- Inside a floating suction cup under a cleaning robot, this part clamps the rubber skirt's lower flange to the cup and guides the cup up and down.
- Datum: the cup's centre; x along travel.
- Cup screws: M3 at (±38, ±50), (±38, 0) and (0, ±88), from below.
- Skirt: 91 × 191 inside, with a 64 × 164 air opening.
- Guide pins: two, 8 mm, fixed to the hull at (0, ±74). They take the cup's drag, about 20 N, and must never bind.
- Above: at full lift, four fan screw heads, 7.6 across, at (±27.6, ±27.6) dip 2 mm below the frame's top face. The flat guard round them then leaves 3.2 mm above the upper face of the skirt's clamped flange.
- A sensor's nut, 13 across flats, at (0, −55) dips 2 mm below the frame's top face too.
- Air to the fan passes through the middle. Wet; 300 a year.

With 3.2 mm of height at full lift, the frame has to be flat sheet that holds its own threads. I cut it from 3.04 mm 5052-H32, which gives the eight M3 screws over five turns each and needs no nuts.

The outline is 88 × 188, 1.5 inside the skirt all round. The window is 66 wide, 1 more at each side than the skirt's opening, and the fan's screw heads drop into it with 1.6 to spare while the cup is centred.

Lengthwise the window stops at 128, shorter than the skirt's opening but long enough to clear the corners of the sensor's nut, by 1.5 while the cup is centred. That leaves 5.5 mm of metal between it and the pin holes, which must carry the drag. These holes are 9 mm for 8 mm pins, so the cup can tilt over a panel frame without jamming on them.

That play also lets the cup shift 0.5 any way, and the window is sized for it: after the shift, 1.1 is left at the heads and 1.0 at the nut. A window of 64 × 126 would leave the screw heads 0.1 and the nut's corners nothing, and the frame could catch on them near full lift.

The model, in CadQuery:

```python
"""Cup frame. It slides on two pins under the hull, which take the cup's drag off the skirt."""

import cadquery as cq

THICK = 3.04
CUP_LONGER = 100
CUP_MOUTH = 64
MOUTH_R = 8
CUP_SCREW = 38
CUP_PIN_Y = 74
CUP_PIN_D = 8
FRAME_WINDOW_W = 66  # both clear the fan's screw heads and the sensor's nut when the cup shifts on its pins
FRAME_WINDOW_L = 128
SKIRT_TOP = 116
SKIRT_LOW = 94
SKIRT_R = 16
SIDES = (-1, 1)


def corners(a, b):
    return [(i * a, j * b) for i in SIDES for j in SIDES]


def cup_outline(width):
    """One of the outlines of skirt, frames and cup, which share the middles of their corners; the mouth has corners of its own."""
    radius = MOUTH_R if width == CUP_MOUTH else SKIRT_R + (width - SKIRT_TOP) / 2
    return cq.Sketch().rect(width, width + CUP_LONGER).vertices().fillet(radius).reset()


CUP_SCREWS = corners(CUP_SCREW, CUP_LONGER / 2) + [p for s in SIDES for p in ((s * CUP_SCREW, 0), (0, s * (CUP_SCREW + CUP_LONGER / 2)))]

window = cq.Workplane("XY").rect(FRAME_WINDOW_W, FRAME_WINDOW_L).extrude(THICK).edges("|Z").fillet(MOUTH_R)

frame = (
    cq.Workplane("XY")
    .placeSketch(cup_outline(SKIRT_LOW - 6))
    .extrude(THICK)
    .cut(window)
    .faces(">Z")
    .workplane(origin=(0, 0, THICK))
    .pushPoints([(0, s * CUP_PIN_Y) for s in SIDES])
    .hole(CUP_PIN_D + 1)
    .faces(">Z")
    .workplane(origin=(0, 0, THICK))
    .pushPoints(CUP_SCREWS)
    .hole(3)
)

result = frame
```
